First reduction in a toy's drive: it turns the motion through 90 degrees and passes it on to a spur wheel. It runs on a fixed 2 mm steel pin, square to the motor's axis and crossing it. Distances along the pin are from the motor's axis.

- Motor pinion: nylon, 8 teeth, module 0.5, 5.1 mm over the tips. It lies 2.7 to 7.3 mm from the pin's axis. Ratio 3:1.
- Spur wheel: nylon, 36 teeth, module 0.5, shifted in by 0.2 module, centre 11.5 mm away, at 7.3 to 9.3 mm along the pin.
- On that wheel's shaft a pinion, 6.1 mm across, fills -0.7 to 7.3 mm.
- Bosses leave 1.3 to 9.85 mm along the pin.
- 2,000 rpm; about 3 mN m when the drive is held.
- Greased, in a closed case.
- Yearly need: 60,000.

A crown wheel suits this corner better than a bevel pair: the motor pinion stays a plain spur gear and may sit a little nearer or farther along its shaft. Both mates are nylon, so I mould this gear in acetal, which runs well against nylon and steel.

The 3:1 ratio gives 24 crown teeth on a web 14.2 mm across. That clears the neighbouring pinion by 1.3 mm. The teeth are 0.9 mm high and 1.1 mm long, and lie wholly within the motor pinion's length.

A 10-tooth pinion follows from the 11.5 mm centres. It is one piece with the web and runs up to 9.8 mm. The mesh pushes the gear away from the motor's axis, and there only 0.05 mm is left before the boss, so the crown teeth stay engaged.

The hub inside the ring of teeth is 4.4 mm across and passes the motor pinion's end with 0.5 mm to spare. The bore is 2.1 mm.

The part in build123d (millimetres):

```python
"""Crown gear."""

import math
from build123d import *

MODULE = 0.5
PRESSURE_ANGLE = 20
SHIFT = 0.2
TOOTH_PLAY = 0.06
PINION_Z = 8
CROWN_Z = 24
SMALL_Z = 10
CROWN_TOOTH = [(-0.2, 0.23, 0.5), (0.9, 0.14, 0.7)]  # past the pitch radius: half width of tip and root
CROWN_TIP = 0.25
CROWN_ROOT = 0.65
CROWN_WEB = 1.4
CROWN_RIM = 1.1
PIN_D = 2
STEEL_PLAY = 0.1
HUB_D = 5
FIRST_END = 9.8


def polar(radius, angle, about=(0, 0)):
    return about[0] + radius * math.cos(math.radians(angle)), about[1] + radius * math.sin(math.radians(angle))


def post(at, d, z0, z1, draft=0.0):
    """A round post of diameter d at z0, narrowing toward z1 by the draft."""
    plane, high = Plane((*at, z0), x_dir=(1, 0, 0), z_dir=(0, 0, z1 - z0)), abs(z1 - z0)
    if not draft:
        return Solid.make_cylinder(d / 2, high, plane)
    return Solid.make_cone(d / 2, d / 2 - high * math.tan(math.radians(draft)), high, plane)


def turned(points, smooth=False):
    """A solid about z from its outer profile (radius, z); smooth: one curve through the points."""
    with BuildPart() as solid:
        with BuildSketch(Plane.XZ):
            with BuildLine():
                (Spline if smooth else Polyline)(*points)
                Polyline(points[-1], (0, points[-1][1]), (0, points[0][1]), points[0])
            make_face()
        revolve(axis=Axis.Z)
    return solid.part.solid().rotate(Axis.Z, 90)


def tip_radius(teeth, module=MODULE):
    return module * (teeth / 2 + (0.9 + SHIFT if teeth < 17 else 1 - SHIFT))


def spur(teeth, module=MODULE):
    """Involute outline; pinions are shifted out and wheels in."""
    shift, angle = SHIFT if teeth < 17 else -SHIFT, math.radians(PRESSURE_ANGLE)
    pitch = module * teeth / 2
    base, root, tip = pitch * math.cos(angle), pitch - module * (1.25 - shift), tip_radius(teeth, module)
    thick = module * (math.pi / 2 + 2 * shift * math.tan(angle)) - TOOTH_PLAY

    def half(radius):
        roll = math.acos(base / max(radius, base))
        return math.degrees(thick / (2 * pitch) + math.tan(angle) - angle - math.tan(roll) + roll)

    start, edges = max(base, root), []
    flank = [start, (start + tip) / 2, tip]
    for k in range(teeth):
        at, step = 360 * k / teeth, 360 / teeth
        rise, fall = [polar(r, at - half(r)) for r in flank], [polar(r, at + half(r)) for r in flank[::-1]]
        gap = [polar(root, at + half(root)), polar(root, at + step - half(root))]
        edges += [Edge.make_three_point_arc(*rise), Edge.make_line(rise[-1], fall[0]), Edge.make_three_point_arc(*fall), Edge.make_line(*gap)]
        if root < base:
            edges += [Edge.make_line(fall[-1], gap[0]), Edge.make_line(gap[1], polar(base, at + step - half(base)))]
    face = Face(Wire(edges))
    return face if face.normal_at().Z > 0 else -face


def crown(teeth, module, sections, high):
    """A crown wheel whose teeth stand on z = 0 and point to -z; a gap lies at +x."""
    pitch = module * teeth / 2
    tooth = Solid.make_loft([Wire.make_polygon([(pitch + past, y, z) for y, z in ((-root, 0), (root, 0), (tip, -high), (-tip, -high))]) for past, tip, root in sections], ruled=True)
    with BuildPart() as wheel:
        add(post((0, 0), 2 * (pitch + CROWN_RIM), 0, CROWN_WEB))
        add([tooth.rotate(Axis.Z, 360 * (k + 0.5) / teeth) for k in range(teeth)])
    return wheel.part


def bore(d, z0, z1, lead=0.3):
    """A bore with a lead-in at both ends."""
    return turned([(d / 2 + lead, z0), (d / 2, z0 + lead), (d / 2, z1 - lead), (d / 2 + lead, z1)])


FIRST_FACE = MODULE * PINION_Z / 2 + CROWN_ROOT
FIRST_START = FIRST_FACE - 1

with BuildPart() as gear:
    add(Pos(0, 0, FIRST_FACE) * crown(CROWN_Z, MODULE, CROWN_TOOTH, CROWN_TIP + CROWN_ROOT))
    extrude(Pos(0, 0, FIRST_FACE + CROWN_WEB) * spur(SMALL_Z), FIRST_END - FIRST_FACE - CROWN_WEB)
    add(post((0, 0), HUB_D - 0.6, FIRST_START, FIRST_FACE))
    add(bore(PIN_D + STEEL_PLAY, FIRST_START, FIRST_END, 0.15), mode=Mode.SUBTRACT)

result = gear.part
```
